Servo motor shaft, 8,000 rpm, outdoors, 3,000 a year. Stations are back from the flange face, in mm:

- Machine hub: 9 k6, plain, from -20, M3 centre hole. Its shoulder must clear a pilot ending at -2.5.
- Seal lip, 15 bore, near -1.
- Bearing 15 x 9 at 7, with a 0.3 shim and 15 x 1 circlip ahead; fitted from the front.
- Core, 14.98 bore, 29.5 to 105.5, with 3 mm end plates; two 3 x 3 x 36 keys at 48.5 and 86.5.
- Bearing 10 x 8 at 133.
- Brake hub 141 to 151.7, sleeve to 176, resolver rotor to 192: bores 9.52 or more; 3 x 3 x 8 keys at 146.35 and 184.
- Disc spring and thin M6 nut behind, 650 N; room ends at 198.

All behind the front bearing slides on from the rear. Loads: 4.77 N m; 150 N across at -10; 600 N along.

A seal lip needs a hard land and the weather needs stainless steel, so I take grade 420, which hardens. It is turned with stock left on, and the seats are ground between centres in both ends.

The 9 mm end sees 33 N/mm² at 4.77 N m. Its shoulder is at -3, half a millimetre clear of the pilot, with a 1 mm fillet.

An 18 mm collar stops the front bearing on one side and the core's plate on the other. Behind it each step is smaller than the one before: 15, 12.5, 10 and 9.51 mm, so each piece passes freely to its own seat. In front, the land is 14.95 mm, and the bearing slips over it to a 15.01 mm seat. The circlip's groove wall carries 600 N at 40 N/mm².

The 10 mm journal stops 0.3 mm short of the brake hub, so the nut clamps the bearing's ring and not the step. All four keyways lie on one side.

The model, in CadQuery:

```python
"""Shaft."""

import math
import cadquery as cq

PILOT_H = 2.5
LEAD_IN = 0.5
HOUSING_L = 124
WEB_BACK = 22
SHAFT_D, SHAFT_OUT, SHAFT_FILLET = 9, 20, 1
SHOULDER_Z = -PILOT_H - 0.5  # a hub that is seated here turns clear of the pilot
CENTRE_D, CENTRE_THREAD, CENTRE_DRILL = 5, 9, 12
LAND_D = 15
FRONT_BEARING, REAR_BEARING = (15, 32, 9), (10, 26, 8)  # 6002 and 6000
BEARING_GRIP = 0.01
LAND_UNDER = 0.05
FRONT_BEARING_Z = 7
REAR_BEARING_Z = HOUSING_L + 9
SHAFT_CLIP_T, SHAFT_GROOVE_D, SHAFT_GROOVE_W = 1, 14.3, 1.1  # DIN 471
SHIM_T = 0.3
SHIM_Z = FRONT_BEARING_Z - SHIM_T
SHAFT_GROOVE_Z = SHIM_Z - SHAFT_CLIP_T
COLLAR_D, CORE_SEAT_D, NECK_D = 18, 15, 12.5
CLOSE_SLIP = 0.01
TAIL_BORE = 9.52  # 3/8 inch, as the resolver's rotor
TAIL_D = TAIL_BORE - CLOSE_SLIP
NUT_THREAD = 6
RELIEF_D, RELIEF_W, TAIL_CENTRE_D = 4.5, 2, 2.5
KEY_W = 3
KEY_L = 8
CORE_KEY_L = 36
KEY_DEPTH = 1.8
KEY_GRIP = 0.02
STACK_Z = 29.5
ROWS = 4
CORE_SHEET_T, PACK_SHEETS = 0.5, 38
ROW_L = PACK_SHEETS * CORE_SHEET_T
CORE_L = ROWS * ROW_L
PLATE_T = 3
CORE_KEYS_Z = [STACK_Z + CORE_L / 4, STACK_Z + 3 * CORE_L / 4]
BRAKE_Z = HOUSING_L + WEB_BACK
BRAKE_L = 27
HUB_Z = REAR_BEARING_Z + REAR_BEARING[2]
HUB_L = 10.7
CARRIER_T = 2.5
LEG_L = BRAKE_L + 0.5
RESOLVER_Z = BRAKE_Z + LEG_L + CARRIER_T
RESOLVER_L = 16
RESOLVER_END_Z = RESOLVER_Z + RESOLVER_L
SHAFT_END_Z = RESOLVER_END_Z + 5
TAIL_KEYS_Z = [HUB_Z + HUB_L / 2, RESOLVER_Z + RESOLVER_L / 2]
PITCH = {2: 0.4, 3: 0.5}


def tan(angle):
    return math.tan(math.radians(angle))


def round_piece(*points):
    """A round piece, from half of its section through (radius, z) points."""
    return cq.Workplane("XZ").polyline(points).close().revolve(360, (0, 0, 0), (0, 1, 0))


def centre_hole(d, thread, drill):
    """A tapped hole with a 60 degree centre, up from the shaft's front end, that ends in the drill's point."""
    core = (d - PITCH[d]) / 2
    z = -SHAFT_OUT
    return round_piece((0, z), (CENTRE_D / 2, z), (d / 2, z + (CENTRE_D - d) / 2 / tan(30)), (d / 2, z + thread),
                       (core, z + thread), (core, z + drill), (0, z + drill + core / tan(59)))


def shaft_steps():
    """(diameter, from, to) of each length of the shaft, front to rear."""
    shoulder = FRONT_BEARING_Z + FRONT_BEARING[2]
    core_front, core_back = STACK_Z - PLATE_T, STACK_Z + CORE_L + PLATE_T + LEAD_IN
    thread = RESOLVER_END_Z - LEAD_IN
    ends = [(SHAFT_D, SHOULDER_Z), (LAND_D - LAND_UNDER, SHAFT_GROOVE_Z + SHAFT_GROOVE_W / 2), (FRONT_BEARING[0] + BEARING_GRIP, shoulder),
            (COLLAR_D, core_front), (CORE_SEAT_D, core_back), (NECK_D, REAR_BEARING_Z), (REAR_BEARING[0] + BEARING_GRIP, HUB_Z - 0.3),
            (TAIL_D, thread - RELIEF_W), (RELIEF_D, thread), (NUT_THREAD, SHAFT_END_Z)]
    starts = [-SHAFT_OUT] + [z for _, z in ends]
    return [(d, start, end) for (d, end), start in zip(ends, starts)]


def keyways():
    """(floor, middle, length) of each keyway: two under the core, one under the brake's hub, one under the resolver."""
    return [(d / 2 - KEY_DEPTH, z, length) for d, stations, length in ((CORE_SEAT_D, CORE_KEYS_Z, CORE_KEY_L), (TAIL_D, TAIL_KEYS_Z, KEY_L)) for z in stations]


end, land, seat, collar, core, neck, journal, tail, relief, thread = [(d / 2, a, b) for d, a, b in shaft_steps()]
points = [(0, end[1])]
for (r, a, b), before, after in [(end, LEAD_IN, 0), (land, 0.3, 0), (seat, 0, 0), (collar, 0, 0), (core, 0, LEAD_IN), (neck, 0, 0),
                                 (journal, 0, 0), (tail, 0, 0), (relief, 0, 0), (thread, 0, 0.7)]:
    points += [(r - before, a), (r, a + before)] if before else [(r, a)]
    points += [(r, b - after), (r - after, b)] if after else [(r, b)]

# the turned shaft, with a fillet where its front end meets the shoulder
corner = SHAFT_D / 2 + 0.1
shaft = (
    round_piece(*points, (0, SHAFT_END_Z))
    .edges(cq.selectors.BoxSelector((-corner, -corner, SHOULDER_Z - 0.1), (corner, corner, SHOULDER_Z + 0.1), boundingbox=True))
    .fillet(SHAFT_FILLET)
)

# clip groove
shaft = shaft.cut(
    cq.Workplane("XY", origin=(0, 0, SHAFT_GROOVE_Z))
    .circle(COLLAR_D / 2)
    .circle(SHAFT_GROOVE_D / 2)
    .extrude(SHAFT_GROOVE_W)
)

# centres
shaft = shaft.cut(centre_hole(3, CENTRE_THREAD, CENTRE_DRILL))
shaft = shaft.cut(round_piece((0, SHAFT_END_Z), (TAIL_CENTRE_D / 2, SHAFT_END_Z), (0, SHAFT_END_Z - TAIL_CENTRE_D / 2 / tan(30))))

# keyways
for floor, z, length in keyways():
    shaft = shaft.cut(
        cq.Workplane("XZ", origin=(0, floor, z))
        .slot2D(length, KEY_W - KEY_GRIP, 90)
        .extrude(-KEY_W)
    )

result = shaft
```
